Over the motor of a micro servo, a gear pin has to stand almost on the motor's own axis. Design the piece that carries it and also centres the motor. Origin on the motor's axis, in its front face; sizes in mm.

The motor has a nose 2.985 across and 0.5 high. Its pinion, 1.76 across, spans Z 0.75 to 1.95 and enters from below. The first wheel, 9.3 across, turns about X −5.25 from Z 1.3 to 1.9; it must drop in from above, straight into mesh.

The gear pin is 0.8 across, with 0.1 chamfers at its ends, at X 0.35. It must never sink onto the pinion. Its gear rests on your top face at Z 2.9. At stall the pin's foot takes up to 60 N sideways.

You have a nylon deck with its top at Z 1.2 and a boss round the axis up to Z 2.5, radius 3.1, cut away down to the deck within 4.85 of the first wheel's axis. 30,000 a year.

Motor and pin must agree closely, so one piece of brass holds both. Seat, head and the 3.0 mm pilot for the nose are turned in one chucking. The nose has 0.015 mm of play there.

Above the pilot, a 2.8 mm room clears the pinion, closed by a cap 0.8 mm thick. The pin's hole is reamed 0.6 mm into the cap and is 0.01 mm tight. Under it a 0.2 mm ledge with a 0.5 mm hole remains. The pin stands on this ledge, 0.35 mm above the pinion. Between the hole's lead-in and the pin's chamfer 0.445 mm bears, so at 60 N the brass sees 60 / (0.8 × 0.445) ≈ 170 MPa.

Above the deck, a milled flat at X −0.5 opens the room. The wheel reaches X −0.6, so it passes the flat by 0.1 mm and drops straight into mesh.

The 4.2 mm body is 0.025 mm oversize for its press fit. A 5 mm head, 0.4 mm thick, sits on the boss and sets the height.

The part in build123d (millimetres):

```python
"""Pin tower."""

from build123d import *

MESHES = [(0.15, 9, 61), (0.2, 12, 44), (0.2, 10, 46), (0.3, 11, 30)]
CENTRES = [module * (pinion + wheel) / 2 for module, pinion, wheel in MESHES]
OUT_X = -5.85
MID_X = OUT_X + CENTRES[3]
FAR_X, MOTOR_X = MID_X + CENTRES[2], MID_X + CENTRES[0]
WHEEL_FACE = (0.6, 0.8, 2.2, 3.6)
PINION_FACE = (1.2, 1.85, 2.55, 3.9)
FAR_PIN = (0.8, 5.3)
PIN_PRESS = 0.01
BUSH_EDGE, BUSH_PRESS, BUSH_PROUD = 0.1, 0.025, 0.1  # the gears' faces run on the bushes and the tower, clear of the plastic
SHIM_PLAY = 0.05
SHIM_GAP = 0.1
DECK_Z = 14.8
GEAR1_Z = DECK_Z + BUSH_PROUD
SHIM_Z = GEAR1_Z + WHEEL_FACE[0] + PINION_FACE[1] + SHIM_PLAY
GEAR2_Z = SHIM_Z - SHIM_GAP - WHEEL_FACE[1]
TOWER_D, TOWER_HEAD, TOWER_CAP, TOWER_ROOM, TOWER_PILOT, TOWER_FLAT = 4.2, (5, 0.4), 0.8, 2.8, 1.2, -0.5
FAR_PIN_DEPTH, LEDGE_HOLE = 0.6, 0.5  # the far pin stands on a ledge in the cap, which keeps it off the motor pinion
MOTOR_Z = 13.6
MOTOR_NOSE = (3, 0.5)
ON_BASE = (Align.CENTER, Align.CENTER, Align.MIN)
HANGING = (Align.CENTER, Align.CENTER, Align.MAX)

top, (head_d, head_t) = GEAR2_Z - MOTOR_Z, TOWER_HEAD
with BuildPart() as tower:
    Cylinder((TOWER_D + BUSH_PRESS) / 2, top - head_t, align=ON_BASE)
    chamfer(tower.edges().group_by(Axis.Z)[0], BUSH_EDGE)
    with Locations((0, 0, top)):
        Cylinder(head_d / 2, head_t, align=HANGING)
    # room for the motor pinion, and the pilot for the motor's nose with its lead-in
    Cylinder(TOWER_ROOM / 2, top - TOWER_CAP, align=ON_BASE, mode=Mode.SUBTRACT)
    with Locations(Rot(X=180)):
        CounterSinkHole(MOTOR_NOSE[0] / 2, MOTOR_NOSE[0] / 2 + BUSH_EDGE, TOWER_PILOT, 90)
    # a flat above the deck opens the room, so that the first wheel drops straight into mesh
    with Locations((TOWER_FLAT, 0, DECK_Z - MOTOR_Z)):
        Box(head_d, head_d, top, align=(Align.MAX, Align.CENTER, Align.MIN), mode=Mode.SUBTRACT)
    with Locations((FAR_X - MOTOR_X, 0, top)):
        CounterSinkHole((FAR_PIN[0] - PIN_PRESS) / 2, (FAR_PIN[0] + BUSH_EDGE) / 2, FAR_PIN_DEPTH, 90)
        Hole(LEDGE_HOLE / 2, TOWER_CAP)

result = tower.part
```
